- Encloses a servo motor's encoder against dust and brief immersion in water (IP67) and carries its socket.
- Datum: joint face z = 0, z rearward, y up, on the motor's axis.
- Rear bracket: a ring of 64.93 mm, 7 mm high, with a 2 mm cord O-ring 2.3 to 4.9 mm from the face; M3 threads at radius 44 at 0, 180 and 270°.
- Encoder and harness inside: 60 mm across, up to z = 22.6; from 115 to 143°, beyond radius 15, only up to z = 17.6, which leaves room for the shield's lug and screw.
- Socket, facing up at z = 16: 26 mm square flange, tail 12.5 mm across and 5 mm deep, M2.5 x 6 screws on a 20 mm square, rubber washer 19 x 13 x 2 to be closed to 1.5.
- The cable shield's M3 ring lug must bond to this part inside, reachable from the open side.
- Room: 100 mm square, 31 mm long.
- Yearly need: 20,000.

The cover has to seal, screen and hold a socket, and metal does all three. It is die-cast in A380 with walls of mostly 3 to 4 mm, parted at the open face so that the inside draws straight out. The socket's pad is solid, 7 to 10 mm thick as cast. Pores can form there, under the washer and round the screw holes, so the machined cover should be leak-tested.

A 65 mm bore, 8 mm deep, fits the bracket's ring. Its mouth opens by 0.7 mm a side over 2 mm, so the O-ring is squeezed gradually and not cut. The screws stand outside that bore, in a 98 mm rim with notches that leave 4 mm under the heads. Hollows between them keep the rim from becoming a thick lump. Machining thins the walls beside them to about 2.5 mm, and to 1.8 mm at the bore's mouth. Behind the rim a narrower cup covers the electronics, and the part ends at 31 mm.

On top, a flat is milled 38 mm above the axis. The socket's flange lies on it metal to metal, and a recess 1.5 mm deep sets the washer's squeeze. A 5 mm boss on the rear wall takes the shield's screw from the open side.

The model, in CadQuery:

```python
"""Encoder cover."""

from math import cos, radians, sin, tan
import cadquery as cq

STOCK = 0.6  # on cast faces that are machined
DRAFT = 2
CORE_DRAFT = 3
SPIGOT_L = 7
RAMP, RAMP_L = 0.7, 2  # lead-in of 19 degrees at the mouth of a bore, 0.3 wider all round than its O-ring
GASKET_GAP = 1.5
M3_CLEAR = 3.4
FRAME_AT = 10
FRAME_L = 85
REAR_AT = FRAME_AT + FRAME_L
DRUM_END = 13
COVER_AT = REAR_AT + DRUM_END
COVER_D, COVER_RIM_H, COVER_FLAT, COVER_EDGE_R = 98, 10, 38, 1.5
COVER_L, CUP_D, CUP_EDGE_R, COVER_BORE, COVER_WALL = 31, 71, 5, 65, 3
COVER_BORE_L = SPIGOT_L + 1
COVER_PAD_W = 29
COVER_SCREW_R, COVER_NOTCH_W, COVER_SEAT_H = 44, 8, 4
COVER_SCREW_ANGLES = (0, 180, 270)  # the socket takes the fourth place
SHIELD_R, SHIELD_ANGLE, SHIELD_BOSS_D, SHIELD_BOSS_H, SHIELD_THREAD, SHIELD_DRILL = 26, 135, 6.5, 5, 5.5, 6.3  # the shield's screw
SHIELD_SEAT = COVER_L - COVER_WALL - SHIELD_BOSS_H
SIGNAL_AT = 124
SIGNAL_FLANGE = 26
SIGNAL_HOLES = 20
SIGNAL_HOLE_D = 13
SIGNAL_RECESS_D = 22
SIGNAL_THREAD = 4.8
SIGNAL_DRILL = 5.6


def polar(radius, angle):
    return radius * cos(radians(angle)), radius * sin(radians(angle))


def lean(depth, angle=DRAFT):
    return depth * tan(radians(angle))


def turned(*corners):
    """A half section (r, z), revolved about Z."""
    return cq.Workplane("XZ").polyline(corners).close().revolve(360, (0, 0), (0, 1))


def beyond(plane):
    """A block that covers all of the part on the far side of a plane."""
    return cq.Workplane(plane).rect(2 * COVER_D, 2 * COVER_D).extrude(COVER_D)


def mouth(bore, face, way):
    """Outline (r, z) of the lead-in that squeezes an O-ring into that bore, from `face` inward."""
    return [(bore / 2 + RAMP, face), (bore / 2, face + way * RAMP_L)]


def tapped(d, thread, drilled):
    """A tapped hole that runs down from z = 0 and ends in the point of a 140 degree drill."""
    tap_drill = {2.5: 2.05, 3: 2.5, 4: 3.3, 5: 4.2}[d]
    return turned((0, 0), (d / 2, 0), (d / 2, -thread), (tap_drill / 2, -thread), (tap_drill / 2, -drilled), (0, -drilled - lean(tap_drill / 2, 20)))


COVER_POINTS = [polar(COVER_SCREW_R, angle) for angle in COVER_SCREW_ANGLES]
SHIELD_POINT = polar(SHIELD_R, SHIELD_ANGLE)


def on_top(height, z):
    """A plane that looks up (+Y), at that height over the axis and that place along it."""
    return cq.Plane(origin=(0, height, z), xDir=(-1, 0, 0), normal=(0, 1, 0))


def pocket_outlines(z, wall):
    """The four hollows of the cover's rim, between its screws and its pad."""
    hollows = (
        cq.Sketch()
        .circle(COVER_D / 2 - wall)
        .circle(COVER_BORE / 2 + wall - 0.5, mode="s")
        .push([(0, COVER_FLAT + 0.5 - wall + COVER_D / 2)])
        .rect(COVER_D, COVER_D, mode="s")
        .reset()
        .rect(COVER_D, COVER_NOTCH_W + 2 * wall - 1, mode="s")
        .rect(COVER_NOTCH_W + 2 * wall - 1, COVER_D, mode="s")
        .push([(0, COVER_D / 2)])
        .rect(COVER_PAD_W + 2 * wall - 5, COVER_D, mode="s")
        .reset()
        .vertices()
        .fillet(1)
        .reset()
    )
    return [face.moved(cq.Location((0, 0, z))) for face in hollows]


def cover_pockets(wall=COVER_WALL):
    floors = pocket_outlines(COVER_RIM_H - wall, wall + lean(COVER_RIM_H - COVER_WALL, CORE_DRAFT))
    pockets = []
    for opening in pocket_outlines(-STOCK, wall):
        floor = min(floors, key=lambda face: (face.Center() - opening.Center()).Length)
        pockets.append(cq.Solid.makeLoft([opening.outerWire(), floor.outerWire()], True))
    return cq.Compound.makeCompound(pockets)


def cover_casting():
    """The encoder cover as it leaves the die, which parts on its open face."""
    bore, rim, top = COVER_BORE / 2 - STOCK, COVER_D / 2 - lean(COVER_RIM_H), COVER_FLAT + STOCK
    casting = (
        turned((0, -STOCK), (COVER_D / 2, -STOCK), (rim, COVER_RIM_H), (CUP_D / 2, COVER_RIM_H),
               (CUP_D / 2 - lean(COVER_L - COVER_RIM_H), COVER_L), (0, COVER_L))
        .edges(">Z")
        .fillet(CUP_EDGE_R)
        .edges(cq.selectors.BoxSelector((-1, -1, COVER_RIM_H - 1), (1, 1, COVER_RIM_H + 1)))
        .fillet(COVER_EDGE_R)
    )
    # Pad of the socket, level with the flat on the rim
    pad = (
        cq.Workplane("XY", origin=(0, COVER_FLAT - 4, COVER_RIM_H - 1))
        .sketch()
        .rect(COVER_PAD_W + 2, 16)
        .vertices()
        .fillet(2)
        .finalize()
        .extrude(SIGNAL_AT - COVER_AT + SIGNAL_FLANGE / 2 - COVER_RIM_H + 1.5, taper=DRAFT)
    )
    flat = cq.Plane(origin=(0, top, COVER_L), xDir=(1, 0, 0), normal=(0, cos(radians(1)), sin(radians(1))))
    casting = casting.union(pad).cut(beyond(flat))
    # Room of the encoder, and pockets that keep the rim's walls even
    room = (
        turned((0, -STOCK), (bore, -STOCK), (bore - lean(COVER_L), COVER_L - COVER_WALL), (0, COVER_L - COVER_WALL))
        .edges(">Z")
        .fillet(CUP_EDGE_R - COVER_WALL)
    )
    casting = casting.cut(room).cut(cover_pockets())
    # Boss for the shield's lug
    boss = cq.Solid.makeCone(
        SHIELD_BOSS_D / 2,
        SHIELD_BOSS_D / 2 + lean(SHIELD_BOSS_H + 1, 2 * CORE_DRAFT),
        SHIELD_BOSS_H + 1,
        cq.Vector(*SHIELD_POINT, SHIELD_SEAT),
    )
    casting = casting.union(cq.Workplane(obj=boss))
    # Notches in the rim for the screw heads
    notch = (
        cq.Workplane("XY", origin=(COVER_SCREW_R + COVER_NOTCH_W / 2, 0, COVER_SEAT_H))
        .slot2D(2 * COVER_NOTCH_W, COVER_NOTCH_W)
        .extrude(COVER_RIM_H, taper=-CORE_DRAFT)
    )
    for angle in COVER_SCREW_ANGLES:
        casting = casting.cut(notch.rotate((0, 0, 0), (0, 0, 1), angle))
    return casting


bore, depth, socket = COVER_BORE / 2, COVER_BORE_L, on_top(COVER_FLAT, SIGNAL_AT - COVER_AT)
open_face = cq.Plane(origin=(0, 0, 0), xDir=(1, 0, 0), normal=(0, 0, -1))
cover = cover_casting().cut(beyond(open_face)).cut(beyond(socket))
# Bore for the bracket's ring and its O-ring
cover = cover.cut(turned((0, 0), *mouth(COVER_BORE, 0, 1), (bore, depth), (bore - 2, depth + 2), (0, depth + 2)))
cover = cover.cut(
    tapped(3, SHIELD_THREAD, SHIELD_DRILL)
    .rotate((0, 0, 0), (1, 0, 0), 180)
    .translate((*SHIELD_POINT, SHIELD_SEAT))
)
signal_hole = tapped(2.5, SIGNAL_THREAD, SIGNAL_DRILL).val()
cover = (
    cover.copyWorkplane(cq.Workplane("XY", origin=(0, 0, COVER_SEAT_H)))
    .pushPoints(COVER_POINTS)
    .hole(M3_CLEAR, COVER_SEAT_H)
    .copyWorkplane(cq.Workplane(socket))
    .pushPoints([(0, 0)])
    .cboreHole(SIGNAL_HOLE_D, SIGNAL_RECESS_D, GASKET_GAP, COVER_FLAT / 3)
    .copyWorkplane(cq.Workplane(socket))
    .rarray(SIGNAL_HOLES, SIGNAL_HOLES, 2, 2)
    .cutEach(lambda loc: signal_hole.moved(loc), True)
)

result = cover
```
